- Two servos on a robot's left side move one mouth corner up and back. This piece joins the upper servo's crank, the second servo's link and the skin.
- Datum: upper servo's shaft, seen from the side; x from the head's middle; mm.
- Upper crank: 10 long, pin at rest 3.1 forward and 9.5 up, 3 mm shoulder, outer face at x = 24.9. It swings ±30°.
- Second link: pivots on this piece 33.5 forward and 0.5 down, on a screw with a 2 x 4 thread; its inner face runs at x = 27.4.
- Skin point: x = 28, 47 forward, 1.5 down. The skin there faces 22° outward and 15° down, and the anchor stands square to it. Steel anchor with a 5 mm shank that ends 5.6 under the surface of the 3 mm skin, on a magnet 5 x 2.
- Loads: 36 N along the link at stall; about 5 N of skin drag across the tip.
- Quantity: 100 a year.

Only 2.5 mm lies between the crank's face and the second link. The long part is therefore a flat 2.1 mm bar with 0.2 mm of air on each side, 32 mm from crank pin to knee. Past the knee the piece thickens inward to 4.2 mm, which gives the pivot screw its full thread and carries the socket.

Skin drag bends the bar, because the tip overhangs the knee by some 13 mm. At 5 N the 3.4 mm wide bar sees about 15 MPa next to the knee. The 36 N of a stall adds only 6 MPa at the crank's eye. PA12 takes both.

It is powder printed lying flat, with the slanted socket built in. The crank's hole is 3.2 mm, unreamed: a little play doesn't show at a mouth corner. The socket's bore is 5.3 mm, with 1 mm of floor under the magnet.

The model, in FreeCAD:

```python
"""Left corner up link. From its crank to the five-bar's knee, where the other link lies on its outer face, and on to the mouth corner's socket.
The origin is on the neck's axis at table height, and the face looks toward -y: the upper servo's shaft lies at y = -35, z = 193.5."""

import math
import FreeCAD as App
import Part
from FreeCAD import Vector

SKIN_T = 3
HEAD_ROWS = [(151, 12, 68, 12, 2.3), (152, 26, 80, 26, 2.25), (159, 36, 89, 36, 2.3), (172, 47, 87, 42, 2.45), (188, 55, 88, 52, 2.7), (205, 61, 89, 68, 2.85), (225, 65, 87, 84, 3),
             (248, 66, 85, 93, 2.85), (272, 67, 88, 95, 2.7), (296, 66, 87, 91, 2.45), (320, 59, 75, 78, 2.25), (341, 43, 54, 55, 2.15), (353, 24, 29, 29, 2.1), (355, 9, 11, 12, 2)]
BONE = [(2.8, 36, 226, 18, 21), (-2.4, 19, 256, 10, 10), (-0.8, 47, 256, 10, 9), (1, 31, 268, 18, 9), (1.2, 0, 164, 13, 8), (-1.6, 24, 190, 10, 11), (1, 32, 241, 12, 7)]
PIVOT_D = 3
MAGNET_T = 2
PILOT_2 = 1.6
SHANK_L = 3.5
BUTTON_T = 0.6
BUTTON_COVER = 1.5
SOCKET_D, SOCKET_BORE, SOCKET_FLOOR = 7.6, 5.3, 1
MAGNET_DEPTH = BUTTON_COVER + BUTTON_T + SHANK_L
SOCKET_DEPTH = MAGNET_DEPTH + MAGNET_T + SOCKET_FLOOR
ARM_TOP = 9.3
BOSS_D = 5.4
BOSS_L = 4.2
LINK_T, LINK_W, LINK_EYE, PLAY = 2.1, 3.4, 6, 0.2
MIDDLE_HORN = 10
SEAT_X = 15.6
SERVO_SEATS = {"corner up": (SEAT_X, -35, 193.5), "corner down": (SEAT_X + LINK_T + PLAY, -35, 182.5)}
CORNER_ANCHOR, CORNER_PIVOT, CORNER_LINKS = (28, 192), (-68.5, 193), (32, 34.5)


def faired(rows, t):
    """The row at t (0 to 1) of the cubic B-spline that has these control rows."""
    rows = [[2 * a - b for a, b in zip(*rows[:2])], *rows, [2 * b - a for a, b in zip(*rows[-2:])]]
    k = min(int(t * (len(rows) - 3)), len(rows) - 4)
    s = t * (len(rows) - 3) - k
    share = ((1 - s) ** 3, 3 * s ** 3 - 6 * s * s + 4, -3 * s ** 3 + 3 * s * s + 3 * s + 1, s ** 3)
    return [sum(w * v for w, v in zip(share, column)) / 6 for column in zip(*rows[k:k + 4])]


def where(test):
    """The value from 0 to 1 at which test stops being true."""
    low, high = 0.0, 1.0
    for _ in range(24):
        low, high = ((low + high) / 2, high) if test((low + high) / 2) else (low, (low + high) / 2)
    return low


def swell(u, v=0.0, power=2.0):
    return math.exp(-math.hypot(u, v) ** power)


def bone(x, z):
    return sum(high * swell((x - at_x) / wide, (z - at_z) / tall) for high, at_x, at_z, wide, tall in BONE)


def rod(a, b, d):
    """A round bar, boss or hole from a to b."""
    a, b = Vector(*a), Vector(*b)
    return Part.makeCylinder(d / 2, (b - a).Length, a, b - a)


def on_bone(x, z):
    """The point of the bare form under nose and lips that is seen from the front at x, z."""
    _, half, fore, _, n = faired(HEAD_ROWS, where(lambda t: faired(HEAD_ROWS, t)[0] < z))
    return Vector(x, -fore * (1 - abs(x / half) ** n) ** (1 / n) - bone(abs(x), z), z)


def anchor_place(surface, u, v):
    """The point of the skin over an anchor, and the direction pointing inward from it."""
    at, way = surface(u, v), (surface(u + 1, v) - surface(u - 1, v)).cross(surface(u, v + 1) - surface(u, v - 1))
    way = way * math.copysign(1, -way.x * at.x - way.y * at.y)
    way.normalize()
    return at, way


def plug(place, start, end, d):
    """A round bar or hole under the skin, between two depths."""
    at, way = place
    return Part.makeCylinder(d / 2, end - start, at + way * start, way)


def meet(a, ra, b, rb, upper):
    """Where a crank about a and a link from b meet, in the side view (y, z)."""
    d = math.dist(a, b)
    along = (ra ** 2 - rb ** 2 + d ** 2) / (2 * d)
    u, v, off = (b[0] - a[0]) / d, (b[1] - a[1]) / d, math.sqrt(ra ** 2 - along ** 2)
    return sorted(((a[0] + along * u - way * off * v, a[1] + along * v + way * off * u) for way in (1, -1)), key=lambda p: p[1])[upper]


def slot(a, b, width, thickness):
    """A flat bar with round ends about a and b, reaching from their plane toward -x."""
    along = b - a
    along.normalize()
    along = along * (width / 2)
    across = along.cross(Vector(1, 0, 0))
    outline = [Part.LineSegment(a + across, b + across), Part.Arc(b + across, b + along, b - across),
               Part.LineSegment(b - across, a - across), Part.Arc(a - across, a - along, a + across)]
    return Part.Face(Part.Wire([edge.toShape() for edge in outline])).extrude(Vector(-thickness, 0, 0))


face = SERVO_SEATS["corner down"][0] + ARM_TOP
crank = Vector(face, *meet(SERVO_SEATS["corner up"][1:], MIDDLE_HORN, CORNER_PIVOT, CORNER_LINKS[0], True))
knee = Vector(face, *CORNER_PIVOT)
anchor = anchor_place(on_bone, *CORNER_ANCHOR)
end = anchor[0] + anchor[1] * SOCKET_DEPTH

link = slot(crank, knee, LINK_W, LINK_T)
link = link.fuse(rod(crank - Vector(LINK_T, 0, 0), crank, LINK_EYE)).removeSplitter()
link = link.cut(rod(crank - Vector(LINK_T, 0, 0), crank, PIVOT_D + PLAY))
link = link.fuse(slot(knee, Vector(face, end.y, end.z), BOSS_D, BOSS_L)).removeSplitter()
link = link.fuse(plug(anchor, SKIN_T, SOCKET_DEPTH, SOCKET_D)).removeSplitter()
link = link.cut(rod(knee - Vector(BOSS_L, 0, 0), knee, PILOT_2))
link = link.cut(plug(anchor, 0, MAGNET_DEPTH + MAGNET_T, SOCKET_BORE))

result = link.removeSplitter()
Part.show(result)
```
